- Outer half of a toy robot's right thigh.
- x is measured outward from the robot's middle, y backward from the hip's axis, heights from the floor.
- Inner half: meets it at x = 48; its edge is recessed for a lip. Two hollow posts on it are made to slip 1.2 mm over 5.4 mm posts, whose ends they meet at x = 46 (y −8, height 136) and x = 48 (y 1, height 125); screws come through them.
- Hip shaft: steel, 4 across, on the hip's axis at height 146, ending at x = 52. With all the weight on this foot it presses on its seat with about 12 N; falls are worse.
- Second shaft: 4 across, ending at x = 55. It sweeps an arc of 14.4 radius about the hip, 12° each way from a point 12 behind and 8 below the hip's axis, and must not wander out.
- Leg rod: hangs from the second shaft, which runs in its 7 mm sleeve. It moves inside the leg between x = 48.5 and 55.5, and passes out through the thigh's lower end between y 6.9 and 16.6, so that end must be open there.
- Shin: two 3.9 mm pegs at height 96, y −3 and 7.
- The swinging fist passes at x = 69.
- 100,000 a year.

This half has to stop the leg from splaying, so it holds the hip shaft's end. A boss begins at x = 46 and takes the shaft for 6 mm in a 4.1 mm bore, with 0.25 mm left at its end. Its wall is only 1.3 mm near the mouth, so a web ties it to the shell. A 0.4 mm lead-in helps the shaft find it blind.

The second shaft moves, so it gets no hole: a curved rib stands 0.25 mm beyond its end, all along the arc.

The shell is moulded ABS, 2 mm thick where its skin is plain. It carries the two bored posts and a lip 1.2 mm high; the screws then go in from the inner side and the outer face stays clean. Two 4.2 mm holes take the knee pegs. The raised plate, panel and dimple are ornament; the highest stands 2.4 mm over the skin and stays inside x = 67. Solid, they would make the wall 3.2 mm under the plate and 4.4 mm under the panel, which would sink in the outer face and slow the moulding. So the inside is hollowed to leave 2 mm: 1.2 mm deeper under the plate, and 2.4 mm in two pockets under the panel, one in front of its grooves and one above them. Each hollow ends at least 2 mm inside the raised edge and 2 mm clear of the dimple, and the posts and ribs there run on to meet it. The panel stays 3.2 mm thick between and round its grooves, where a post and two ribs also leave no room for a deeper pocket; so does the plate round the dimple and to the rear of it. The plate also runs down both sides to the seam, where the lip needs the wall behind it and the core must draw straight out past it. So no hollow reaches wider than the opening inside the lip: beside the seam the plate's wall stays up to 3.2 mm thick, and cools last. All these places may still sink a little.

The model, in CadQuery:

```python
"""Right thigh outer. It is drawn as the left one, with x outward, and mirrored at the end: the finished part lies at negative x."""

import math
import cadquery as cq

WALL = 2  # shells
DRAFT, SEAT_DRAFT, PIN_DRAFT, SKIN_DRAFT = 1, 0.6, 0.8, 2
PLAY = 0.25
FIT = 0.1
LEAD_IN = 0.4
LIP_INSET, LIP_H, LIP_SINK = 1.05, 1.2, 1.5  # the stepped lip in each seam: its depth under the skin, its height, and the room inside it
RELIEF = 1.2
STATIONS, FAR = 22, 70  # sections in a loft; a length that passes any skin
PILOT = 2.15
BOSS_D = 5.4
PEG_D = 4


def tan(degrees):
    return math.tan(math.radians(degrees))


def polar(r, angle, at=(0, 0)):
    return at[0] + r * math.cos(math.radians(angle)), at[1] + r * math.sin(math.radians(angle))


def rect(u0, u1, v0, v1):
    return [(u0, v0), (u1, v0), (u1, v1), (u0, v1)]


def corners(points, level, grow):
    """Each corner of an outline that is grown all round: where it begins, where it ends and, if it is rounded, its centre."""
    ps = [cq.Vector(level, p[0], p[1]) for p in points]
    turn = sum((a.cross(b) for a, b in zip(ps, ps[1:] + ps[:1])), cq.Vector())
    for k, p in enumerate(ps):
        a, b = (ps[k - 1] - p).normalized(), (ps[(k + 1) % len(ps)] - p).normalized()
        half, convex = a.getAngle(b) / 2, math.copysign(1, b.cross(a).dot(turn))
        r = points[k][2] if len(points[k]) > 2 else 0
        inward = (a + b).normalized() * (1 / math.sin(half))
        tip, reach = p - inward * (grow * convex), (r + grow * convex) / math.tan(half) if r else 0
        yield tip + a * reach, tip + b * reach, p + inward * r if r else None


def outline(points, level, grow=0):
    """A face of straight lines across x; corners are rounded by their own radius, as (u, v, r)."""
    cs = list(corners(points, level, grow))
    edges = []
    for k, (a, b, c) in enumerate(cs):
        edges.append(cq.Edge.makeLine(cs[k - 1][1], a))
        if c is not None:
            edges.append(cq.Edge.makeThreePointArc(a, c + (a + b - c * 2).normalized() * (a - c).Length, b))
    return cq.Face.makeFromWires(cq.Wire.assembleEdges(edges))


def pad(points, root, tip, draft=DRAFT, grow=0):
    """An outline extruded from root to tip, narrowing by the draft."""
    ends = ((root, grow), (tip, grow - abs(tip - root) * tan(draft)))
    low, high = [list(corners(points, *end)) for end in ends]
    faces = [outline(points, *end) for end in ends]
    for k, (a, b, c) in enumerate(low):
        side = cq.Wire.makePolygon([low[k - 1][1], a, high[k][0], high[k - 1][1]], close=True)
        faces.append(cq.Face.makeFromWires(side))
        if c is not None:
            profile = cq.Face.makeFromWires(cq.Wire.makePolygon([c, a, high[k][0], high[k][2]], close=True))
            wedge = cq.Solid.revolve(profile, math.degrees((a - c).getAngle(b - c)), c, c + (a - c).cross(b - c))
            faces += [f for f in wedge.Faces() if f.geomType() == "CONE"]
    return cq.Workplane(obj=cq.Solid.makeSolid(cq.Shell.makeShell(faces)))


def rib(points, tip, root, draft=DRAFT):
    """The same, drawn at its tip and widening to the root."""
    return pad(points, tip, root, -draft)


def slab(points, a, b):
    return cq.Workplane("YZ", origin=(a, 0, 0)).polyline(points).close().extrude(b - a)


def cone(at, a, b, d_a, d_b):
    way = cq.Vector(math.copysign(1, b - a), 0, 0)
    return cq.Workplane(obj=cq.Solid.makeCone(d_a / 2, d_b / 2, abs(b - a), cq.Vector(a, at[0], at[1]), way))


def post(at, tip, root, d, draft=DRAFT):
    """A drafted post or core pin, d across at its tip."""
    return cone(at, tip, root, d, d + 2 * abs(root - tip) * tan(draft))


def pilot(at, mouth, end, d=PILOT):
    """A screw's hole, d across at its mouth."""
    return post(at, mouth, end, d, -PIN_DRAFT)


def faired(rows, count):
    """Rows at even steps, on curves that pass through the given ones and never overshoot them."""
    steps = [math.hypot(b[0] - a[0], max(abs(v - u) for u, v in zip(a[1:-1], b[1:-1]))) for a, b in zip(rows, rows[1:])]
    rates = [[(v - u) / h for u, v in zip(a, b)] for a, b, h in zip(rows, rows[1:], steps)]
    slopes = [rates[0], *([2 * p * q / (p + q) if p * q > 0 else 0 for p, q in zip(a, b)] for a, b in zip(rates, rates[1:])), rates[-1]]
    out = []
    for i in range(count):
        s, k = i * sum(steps) / (count - 1), 0
        while k < len(steps) - 1 and s > steps[k]:
            s, k = s - steps[k], k + 1
        t, h = s / steps[k], steps[k]
        out.append([(1 + 2 * t) * (1 - t) ** 2 * a + t * (1 - t) ** 2 * h * p + t * t * (3 - 2 * t) * b + t * t * (t - 1) * h * q
                    for a, b, p, q in zip(rows[k], rows[k + 1], slopes[k], slopes[k + 1])])
    return out


def stations(rows, inset):
    """The sections of the face that lies inset under the skin, or over it if inset is negative."""
    if not inset:
        return faired(rows, STATIONS)
    fine, out, way = faired(rows, 600), [], math.copysign(1, inset)
    for r in faired(rows, 60 if abs(inset) >= WALL - 0.2 else STATIONS):
        s = r[0] + inset * (1 - 2 * (r[0] - rows[0][0]) / (rows[-1][0] - rows[0][0]))
        near = [(f, math.sqrt(max(inset ** 2 - (f[0] - s) ** 2, 0))) for f in fine if abs(f[0] - s) <= abs(inset) + 1e-6]
        out.append((s, *(w * min(w * f[i] - d for f, d in near) for i, w in ((1, -way), (2, way), (3, way), (4, way))), r[5]))
    return faired(out, STATIONS) if len(out) > STATIONS else out


def sections(rows, inset, base, sink, draft):
    """Half sections through rows: (place along, from and to across, height on the minus and on the plus side, fullness).
    A fullness of 0.55 gives an ellipse, 1 a rounded square. The sides lean in by the draft, the ends by half of it."""
    table, curves = stations(rows, inset), []
    for k, (s, v0, v1, _, plus, full) in enumerate(table):
        p, q = table[max(k - 1, 0)], table[min(k + 1, STATIONS - 1)]
        steep = min(math.hypot(1, max(abs(q[1] - p[1]), abs(q[2] - p[2])) / (q[0] - p[0])), 3)
        half, high = (v1 - v0) / 2, plus + sink
        waist, tilt = half - tan(draft) * steep * full * high, tan(draft / 2) * (1 - 2 * (s - table[0][0]) / (table[-1][0] - table[0][0]))
        side = [(half, 0), (waist, full * high), (full * waist, high)]
        poles = [cq.Vector(base - sink + w, (v0 + v1) / 2 + v, s + tilt * w) for v, w in side + [(-v, w) for v, w in side[::-1]]]
        # two cubic arcs that meet smoothly at the crown
        crown = (poles[2] + poles[3]) * 0.5
        tangents = [(poles[1] - poles[0]) * 3, (poles[3] - poles[2]) * 1.5, (poles[5] - poles[4]) * 3]
        curves.append(cq.Edge.makeSpline([poles[0], crown, poles[5]], tangents=tangents, parameters=[0.0, 1.0, 2.0], scale=False))
    return curves


def closed(side):
    """A lofted face's two ends, each closed across its chord; and the rim that is left open."""
    ends, rim = [], []
    for e in side.Edges():
        a, b = e.startPoint(), e.endPoint()
        if abs(a.z - b.z) < 1e-3:
            chord = cq.Edge.makeLine(a, b)
            ends.append(cq.Face.makeFromWires(cq.Wire.assembleEdges([e, chord])))
            rim.append(chord)
        else:
            rim.append(e)
    return ends, rim


def skin(rows, inset=0, base=0, sink=0):
    """Half a sculpted body. It stands on its parting plane at base and rises toward +x; sink carries it on past the parting."""
    wires = [cq.Wire.assembleEdges([e]) for e in sections(rows, inset, base, sink, SKIN_DRAFT)]
    side = next(f for f in cq.Solid.makeLoft(wires).Faces() if f.geomType() == "BSPLINE")
    ends, rim = closed(side)
    floor = cq.Face.makeFromWires(cq.Wire.assembleEdges(rim))
    return cq.Workplane(obj=cq.Solid.makeSolid(cq.Shell.makeShell([side, floor, *ends])))


def bosses(places, d=BOSS_D, bore=PILOT, depth=50):
    """Cored posts that take the screws."""
    return [post(p, p[2], p[2] + FAR, d)
            .cut(pilot(p, p[2], p[2] + depth, bore))
            .cut(cone(p, p[2], p[2] + 0.4, bore + 0.7, bore - 0.1)) for p in places]


HIP = (0, 146)
KNEE = (2, 96)
LEG_X = 48
THIGH = ((89, -13, 20, 16, 12, 0.7), (102, -16, 21, 19, 15, 0.7), (118, -18.5, 22, 24, 16.5, 0.7), (134, -17, 24, 26, 13.5, 0.7), (145, -13.5, 22, 26, 10.5, 0.7),
         (150.5, -10, 16, 24, 7.5, 0.7), (152.5, -7, 9, 20, 5.5, 0.7))
THIGH_PLATE = [(-30, 122), (-15, 121), (-9, 112), (-3, 112), (2, 117), (30, 117), (30, 147), (-30, 147)]
THIGH_PANEL, THIGH_RIBS = [(-5, 123, 2), (14, 121, 2), (15, 140, 2), (-2, 142, 2)], [rect(3, 12, z, z + 1.6) for z in (125, 129, 133)]
HIP_DIMPLE = (4.5, 146.5)
# Hollows behind the ornament. The plate's stays inside the lip's opening and clear of the dimple; the panel's two keep clear of grooves, posts and ribs
PLATE_HOLLOW = [(-15.4, 123.1), (-13.9, 123), (-7.9, 114), (-3.8, 114), (1.2, 119), (19.4, 119), (21.2, 134), (19.8, 143), (-1.8, 140.9), (-1.8, 145), (-10.4, 145), (-14.2, 134)]
PANEL_HOLLOWS = [[(-2.1, 128.6), (1, 128.6), (1, 136), (-0.9, 136)], [(1.5, 136.6), (9, 136.6), (9, 138.7), (1.5, 139.6)]]
THIGH_SCREWS, THIGH_GAPS = [(-8, 136, 46), (1, 125, 48)], [rect(-30, 30, 80, 94)]
KNEE_PEGS = [(KNEE[0] + y, KNEE[1]) for y in (-5, 5)]
SWING = 12
ROD_OFFSET = (12, -8)
CROSS_SHAFT_D, ROD_SHAFT_L, HIP_SHAFT_L, HIP_BOSS_X, HIP_WEB = 4, 110, 104, 46, rect(-0.55, 0.55, 137, 155)  # both shafts run across the pelvis, from thigh to thigh
ROD_SLEEVE_D = 7


def thigh_body(inset=0, sink=0):
    return skin(THIGH, inset, LEG_X, sink)


def thigh_lip():
    """The lip of the half, before it is hollowed. It leaves off in the gaps."""
    face = thigh_body(LIP_INSET).faces("<X").val()
    lip = cq.Workplane(obj=cq.Solid.extrudeLinear(face, cq.Vector(-LIP_H, 0, 0)))
    for gap in THIGH_GAPS:
        lip = lip.cut(slab(gap, -FAR, FAR))
    return lip


def thigh_notch():
    return rib(rect(-10, 17.6, 85, 92), LEG_X + 9, LEG_X)


def rod_shaft_path(width, a, b):
    """The arc that the rod's sleeve sweeps in the thigh, as it is at a; it widens toward b."""
    r, middle = math.hypot(*ROD_OFFSET), math.degrees(math.atan2(ROD_OFFSET[1], ROD_OFFSET[0]))
    half = SWING + math.degrees(math.asin((ROD_SLEEVE_D / 2 - FIT) / r))
    inner, outer = [[polar(r + s * width / 2, middle + t * half, HIP) for t in (-1, -0.5, 0, 0.5, 1)] for s in (-1, 1)]
    return rib(inner + outer[::-1], a, b)


def thigh_windows():
    """Holes for the knee's pegs."""
    return cq.Workplane("YZ", origin=(LEG_X + 5, 0, 0)).pushPoints(KNEE_PEGS).circle(PEG_D / 2 + FIT).extrude(25)


def hip_boss():
    """It takes the hip shaft's end, so that the leg can't splay."""
    end = HIP_SHAFT_L / 2 + PLAY
    return (
        post(HIP, HIP_BOSS_X, FAR, CROSS_SHAFT_D + 2.8)
        .union(rib(HIP_WEB, LEG_X + 0.5, FAR, SEAT_DRAFT))
        .cut(post(HIP, end, HIP_BOSS_X, CROSS_SHAFT_D + FIT, SEAT_DRAFT))
        .cut(pilot(HIP, end, FAR, CROSS_SHAFT_D - 0.8))
        .cut(cone(HIP, HIP_BOSS_X, HIP_BOSS_X + LEAD_IN, CROSS_SHAFT_D + 1, CROSS_SHAFT_D + FIT))
    )


def plate_hollow(grow=0):
    """The room behind the raised plate, which leaves a plain wall there; or, grown into that wall, the room in which posts and ribs end."""
    return thigh_body(WALL - RELIEF - grow).intersect(pad(PLATE_HOLLOW, LEG_X, LEG_X + 30, DRAFT, grow))


def make_left_thigh_outer():
    panel = thigh_body(-2.4).intersect(pad(THIGH_PANEL, LEG_X + 5, LEG_X + 30))
    for r in THIGH_RIBS:
        panel = panel.cut(rib(r, LEG_X + 5, LEG_X + 30))

    half = (
        thigh_body()
        .union(thigh_body(-RELIEF).intersect(pad(THIGH_PLATE, LEG_X, LEG_X + 30)))
        .union(panel)
        .cut(post(HIP_DIMPLE, LEG_X + 5, LEG_X + 30, 6).cut(thigh_body(0.6, 1)))
        .union(thigh_lip())
        .cut(thigh_body(WALL, LIP_SINK))
        .cut(plate_hollow())
    )
    for shape in PANEL_HOLLOWS:
        half = half.cut(thigh_body(WALL - 2 * RELIEF).intersect(pad(shape, LEG_X + 5, LEG_X + 30)))

    room = thigh_body(WALL / 2, 1).union(plate_hollow(WALL / 2))  # posts and ribs end in it, inside the wall
    beyond = slab(rect(-400, 400, -400, 400), LEG_X, LEG_X + 400).cut(room)
    keeper = rod_shaft_path(1.2, ROD_SHAFT_L / 2 + PLAY, 70)  # a rib that keeps the rod shaft in
    for feature in (*bosses(THIGH_SCREWS), keeper, hip_boss()):
        half = half.union(feature.cut(beyond))

    return half.cut(thigh_notch()).cut(thigh_windows())


result = make_left_thigh_outer().mirror("YZ")
```
